Ten needles hang in a row above the front of a dispensing robot's base, and whatever drips from them has to be caught and carried to a sink. The row is 243 mm long and lies 20 mm behind the base's front edge, with the tips 37 mm above the base. The rack's legs stand 266 mm apart and are straight up to 12.6 mm, where a 12 mm radius begins to lead them inward. Behind the row, the first obstacle is 78.5 mm from the front edge. At worst all ten syringes leak empty, which is 50 mL of water-based gel. Users take it out by hand from the front and wipe it with alcohol. The robot is built 20 times a year.

It has to hold 50 mL and slide out under the needles without tools. A tray of 264 × 40 × 13 mm leaves 1 mm at each leg and 24 mm under the tips. With walls and floor of 4 mm, the pocket is 256 × 32 × 9 mm and holds about 73 mL, so a full leak can still be carried.

Vacuum forming would need a tool that 20 trays a year do not repay, so it is milled from acetal, which does not mind alcohol. The pocket's corners have a 7 mm radius, which suits a stout cutter and a cloth.

It simply rests on the base. A 2 mm chamfer around the top takes the sharp edge off for the hand.

The model, in CadQuery:

```python
"""Drip tray. Lies under the needles and slides out to the front. Origin: middle of the underside."""

import cadquery as cq

TRAY_L, TRAY_D, TRAY_H, TRAY_WALL, TRAY_R, TRAY_EDGE = 264, 40, 13, 4, 6, 2

tray = (
    cq.Workplane("XY")
    .box(TRAY_L, TRAY_D, TRAY_H, centered=(True, True, False))
    .edges("|Z")
    .fillet(TRAY_R)
    .faces(">Z")
    .edges()
    .chamfer(TRAY_EDGE)
)
pocket = (
    cq.Workplane("XY", origin=(0, 0, TRAY_WALL))
    .box(TRAY_L - 2 * TRAY_WALL, TRAY_D - 2 * TRAY_WALL, TRAY_H, centered=(True, True, False))
    .edges("|Z")
    .fillet(TRAY_R + 1)
)

result = tray.cut(pocket)
```
